We need the small gear on the motor that rolls a robot's forearm. It drives a hardened wheel of module 1 with 42 teeth, 20° pressure angle, at 34 mm centre distance.

Taking the motor's mounting face as zero, the wheel's teeth lie from 7 to 15 mm. The grease-filled room around them runs from 6 to 22 mm. The shaft is 8 mm across and 25 long, with a flat 3.5 mm from its axis that starts at 11 mm. Its end runs into a recess in the room's far wall, 10 mm across and 4 mm deep. Motor and gear go in together through a 30 mm hole.

Motor torque peaks at 1 N m, speed at 4,120 rpm, in both directions. The gear must come off when the motor is changed. 200 a year.

The centre distance settles the teeth: 2 × 34 - 42 = 26. Their tips measure 28 mm, which passes the 30 mm hole.

At 1 N m the tooth force is 1 / 0.013 = 77 N. On an 8 mm face that bends the root with about 77 / (8 × 1 × 0.35) = 28 MPa, so strength is no concern. Wear at 5.6 m/s in both directions is, hence 16MnCr5, hobbed and case hardened. The bore is ground afterwards, since hardening moves it. The tooth gaps are cut 0.1 mm wider than half the pitch so that the pair cannot bind.

A hub of 18 mm diameter and 6.5 mm length follows the teeth. It is smaller than their 23.5 mm root, so the hob runs out freely. It holds two M3 set screws, one on the shaft's flat and one square to it, tapped before hardening. The whole gear is 14.5 mm long and ends 0.5 mm short of the room's wall.

CAD program (CadQuery, mm):

```python
"""J4 pinion. Its toothed end is at z = 0, which lies 7 mm from the motor's mounting face; the hub points away from the motor."""

import math
import cadquery as cq


def polar(r, angle):
    return r * math.cos(math.radians(angle)), r * math.sin(math.radians(angle))


GEAR_M = 1
PINION_Z = 26
GEAR_W = 8
GEAR_HUB = 6.5
GEAR_BACKLASH = 0.1
PINION_HUB_D = 18


def set_screw_holes(r, z, bore):
    """Every hub has two set screws: one on the shaft's flat, and one square to it."""
    start = bore / 2 - 1
    flat = cq.Workplane("YZ", origin=(start, 0, z)).circle(3 / 2).extrude(r)
    square = cq.Workplane("ZX", origin=(0, start, z)).circle(3 / 2).extrude(r)
    return flat, square


teeth = PINION_Z
bore = 8
hub = PINION_HUB_D

pitch_r, alpha = GEAR_M * teeth / 2, math.radians(20)
base, tip, root = pitch_r * math.cos(alpha), pitch_r + GEAR_M, pitch_r - 1.25 * GEAR_M


def flank_point(r, side):
    roll = math.acos(min(1, base / r))
    half = (math.pi * GEAR_M / 2 + GEAR_BACKLASH) / (2 * pitch_r) - math.tan(alpha) + alpha + math.tan(roll) - roll
    return polar(r, 180 / teeth + side * math.degrees(half))


part = (
    cq.Workplane("XY")
    .circle(tip)
    .extrude(GEAR_W)
    .faces(">Z")
    .workplane()
    .circle(hub / 2)
    .extrude(GEAR_HUB)
    .faces(">Z")
    .workplane()
    .hole(bore)
    .faces(">Z")
    .edges(cq.selectors.RadiusNthSelector(0))
    .chamfer(0.3)
)

gap = (
    cq.Workplane("XY")
    .moveTo(*flank_point(base, 1))
    .threePointArc(flank_point(pitch_r, 1), flank_point(tip + 0.1, 1))
    .lineTo(*flank_point(tip + 0.1, -1))
    .threePointArc(flank_point(pitch_r, -1), flank_point(base, -1))
    .lineTo(*flank_point(root, -1))
    .lineTo(*flank_point(root, 1))
    .close()
    .extrude(GEAR_W)
)
gaps = cq.Workplane("XY").polarArray(0, 0, 360, teeth).eachpoint(lambda loc: gap.val().moved(loc))
part = part.cut(gaps)

for screw_hole in set_screw_holes(hub / 2, GEAR_W + GEAR_HUB / 2, bore):
    part = part.cut(screw_hole)

result = part
```
